- Grip under the foot of a 2.3 kg walking robot, on short carpet and hard floors.
- It covers a flat aluminium sole plate, 54.4 × 98.4 mm with blunted corners and a 20 × 50 mm window in its middle.
- Origin: the ankle itself, 29 mm above the floor and 35.2 mm behind the plate's front edge. Four flush countersunk screws, heads 4.5 mm, sit at x = ±22, y = −16 and 46. They must be reached with the pad in place.
- A plastic rim surrounds the plate, level with its underside, and should not touch the floor.
- The whole 22.6 N can stand on one foot, also near its edge. The robot balances by ankle angle, so the foot must not rock on a soft layer.
- It wears, and is replaced. 40 a year, one shape for both feet.

Grip asks for rubber, balance asks for little of it. I use a 1 mm sheet: it lifts the plastic rim 1 mm clear of a hard floor, yet has little depth to squash when the weight moves to an edge. On short carpet the foot sinks in and the pile can reach the rim's underside, so there the pad as drawn misses the brief. It must grow by 1.8 mm all round, to 58 × 102 mm, so that rubber lies under the rim too. Bonded to the plate alone, it still comes away with the plate.

The pad covers the plate to its full outline, because every millimetre of support near the edge helps the robot to balance. With the whole weight spread over the metal behind it, the pressure is only about 22.6 N / 4,100 mm² = 0.0055 MPa.

Four 5 mm holes leave the screw heads open, so the foot can be taken apart without peeling off the pad. The outline is symmetrical from left to right, and one blank serves both feet.

It is cut flat from sheet and bonded to the plate. A moulded tread would need a tool, and a worn pad is cheaper to replace as a plain cut piece.

CAD program (CadQuery, mm):

```python
"""Sole pad. The origin is the ankle itself, 29 above the floor; y points to the heel, z up."""

import cadquery as cq

ANKLE_H = 29
WALL, PRINT_PLAY = 1.5, 0.3  # thickness of the plastic rim, and the gap between it and the plate
M25_HEAD_ROOM = 5
PAD_T = 1
FOOT_HALF, TOE_Y, HEEL_Y, FOOT_CORNER = 29, -37, 65, 9
FOOT_COVER_SCREWS = [(x, y) for x in (-22, 22) for y in (-16, 46)]


def both_halves(half):
    return [*half, *((-x, y) for x, y in reversed(half))]


def foot_outline(z, grow=0):
    c = FOOT_CORNER
    corners = both_halves([(FOOT_HALF - c, TOE_Y), (FOOT_HALF, TOE_Y + c), (FOOT_HALF, HEEL_Y - c), (FOOT_HALF - c, HEEL_Y)])
    return cq.Workplane("XY", origin=(0, 0, z)).polyline(corners).close().offset2D(grow)


inset = WALL + PRINT_PLAY

pad = (
    foot_outline(-ANKLE_H, -inset)
    .extrude(PAD_T)
    .edges("|Z")
    .fillet(FOOT_CORNER - inset)
    .faces(">Z")
    .workplane(origin=(0, 0, 0))
    .pushPoints(FOOT_COVER_SCREWS)
    .hole(M25_HEAD_ROOM)
)

result = pad
```
